An instrument box 340 mm long needs its front wall, 100 a year, for classrooms that are dry in winter and damp in summer. Measured from the middle of the top rim on the outer face, seen from outside: the lid's rim lands on this one and brings half of a 9 mm cable hole, 67 mm to the left; two screw eyes stand 113 mm to either side and 16 mm down, with 8 mm rings centred 3 mm proud of the face and 2.5 mm threads that end 6 mm behind it, each pulled upwards by 30 N; two 2 mm pin holes belong 126 and 147 mm to the right and 4.5 mm down; the floor's lip is 175 mm down, and its raised part starts 6.9 mm behind the face. The end pieces are 14 mm thick, flush with the wall's ends, and their edges, which are end grain, lie 4.5 mm behind the face.

The eyes end 6 mm behind the face and the floor's raised part starts at 6.9 mm, so the wall is 6.5 mm thick: no tip reaches the instrument. It is oak, sawn and routed, with its grain lengthwise.

Rebates 14 mm wide and 2 mm deep run the full height and locate the ends. Glue holds poorly on their end grain, so brads help it, through 1 mm pilots at 13, 87.5 and 162 mm down.

The eye pilots are 1.8 mm, right through, with a 90 degree countersink 5.3 mm wide. The ring beds on its mouth, which relieves the short thread. Not counting that seat, I estimate 32 N/mm² on the wood at 30 N, against about 50 for oak; it is still to be tested.

The half-round notch matches the lid's, so a cable can be laid in with its plug on. Two plain 2 mm holes go through 4.5 mm under the rim, on the other side of the middle.

The part in FreeCAD (millimetres):

```python
"""Body front. The origin is the middle of the rim on the outer face; seen from outside, y runs down and x to the left."""

import math
import FreeCAD as App
import Part
from FreeCAD import Vector

LENGTH = 340
BODY_H = 182
WALL_T, END_T = 6.5, 14
PANEL_T = 9
REBATE = 2  # depth of the rebates in walls and panels
LIP = PANEL_T - REBATE
BODY_WALL_H = BODY_H - LIP
END_X = (LENGTH - END_T) / 2
FRONT_NOTCH_D, FRONT_NOTCH_X = 9, -67
PIN_HOLE_D, PIN_HOLE_DOWN = 2, 4.5
FRONT_PIN_HOLES_X = (126, 147)
BRAD_PILOT_D = 1
BRAD_IN = 13  # from a wall's rim and foot
BRAD_ROWS = (BRAD_IN, BODY_WALL_H / 2, BODY_WALL_H - BRAD_IN)
EYE_X, EYE_DOWN = 113, 16
EYE_OUT = 8
EYE_PROUD = 3
EYE_SEAT_D = 2 * math.sqrt((EYE_OUT / 2) ** 2 - EYE_PROUD ** 2)
CATCH_PILOT_D = 1.8  # for the eyes, right through the wall
EYE_HOLES = [(s * EYE_X, EYE_DOWN) for s in (-1, 1)]
FRONT_PIN_HOLES = [(-x, PIN_HOLE_DOWN) for x in FRONT_PIN_HOLES_X]
BRAD_HOLES = [(s * END_X, y) for s in (-1, 1) for y in BRAD_ROWS]


def drill(x, y, d):
    return Part.makeCylinder(d / 2, WALL_T, Vector(x, y, -WALL_T))


board = Part.makeBox(LENGTH, BODY_WALL_H, WALL_T, Vector(-LENGTH / 2, 0, -WALL_T))
notch = drill(-FRONT_NOTCH_X, 0, FRONT_NOTCH_D)

# rebates for the ends
rebates = [
    Part.makeBox(END_T, BODY_WALL_H, REBATE, Vector(s * END_X - END_T / 2, 0, -WALL_T))
    for s in (-1, 1)
]

seat_r = EYE_SEAT_D / 2
eye_seats = [
    Part.makeCone(seat_r, 0, seat_r, Vector(x, y, 0), Vector(0, 0, -1))
    for x, y in EYE_HOLES
]
holes = [drill(x, y, CATCH_PILOT_D) for x, y in EYE_HOLES]
holes += [drill(x, y, BRAD_PILOT_D) for x, y in BRAD_HOLES]
holes += [drill(x, y, PIN_HOLE_D) for x, y in FRONT_PIN_HOLES]

result = board.cut([notch] + rebates).cut(eye_seats).cut(holes).removeSplitter()
Part.show(result)
```
